Two rows of arc magnets with opposite poles line the 64 mm bore of a steel tube, and something must hold them 14.5 mm apart without leading flux from one to the other. Each magnet has a 53 mm bore and 0.15 mm of epoxy behind it; the row above is a ring of six 56 degree arcs at 60 degree pitch, which leaves gaps of 1.85 mm at the bore, and this part must also keep those arcs evenly spaced while they are bonded. A coil of 52 mm diameter runs through the middle, and the yearly need is 300.

Steel here would short the two rows, so the ring is aluminium 6061-T6. It takes the same room as the magnets: 53 mm bore, and 63.7 mm outside to leave the same 0.15 mm for epoxy. The coil keeps its 0.5 mm a side.

The body is 14.5 mm long, the distance asked for. Six keys stand 8 mm above it, one in each gap of the row above. They are 1.7 mm wide against 1.85 mm at the tightest point, so they slip in between the arcs, which then can't wander round the bore.

I turn a ring 22.5 mm long from tube and mill away the top between the keys. Separate pegs would be six more pieces for the same job. The lower rims and the key tips have 0.3 mm chamfers, and the tips lead the ring into the bore. Milling leaves the body's upper edges between the keys sharp, so they must be deburred before the arcs seat there.

The part in OpenSCAD (millimetres):

```openscad
// Magnet spacer.

$fn = 360;

EDGE = 0.3;  // edge break
LINING_D = 64;
ARCS = 6;
MAGNET_BORE = 53;
BOND = 0.15;  // toughened epoxy behind each arc, kept to this by glass beads in it
SPACER_L = 14.5;
KEY_W = 1.7;  // the spacer's keys stand in the gaps between the arcs of the row above
KEY_H = 8;
eps = 0.01;

// ring with all four rims chamfered by edge
module ring(outside, bore, length, edge) {
    ro = outside / 2;
    ri = bore / 2;
    rotate_extrude()
        polygon([
            [ri + edge, 0],
            [ro - edge, 0],
            [ro, edge],
            [ro, length - edge],
            [ro - edge, length],
            [ri + edge, length],
            [ri, length - edge],
            [ri, edge]
        ]);
}

module spacer() {
    difference() {
        ring(LINING_D - 2 * BOND, MAGNET_BORE, SPACER_L + KEY_H, EDGE);

        // clear the top of the ring between the keys
        translate([0, 0, SPACER_L])
            linear_extrude(KEY_H + eps)
                difference() {
                    circle(d = LINING_D);
                    for (i = [0 : ARCS - 1])
                        rotate(i * 360 / ARCS)
                            translate([0, -KEY_W / 2])
                                square([LINING_D, KEY_W]);
                }
    }
}

spacer();
```
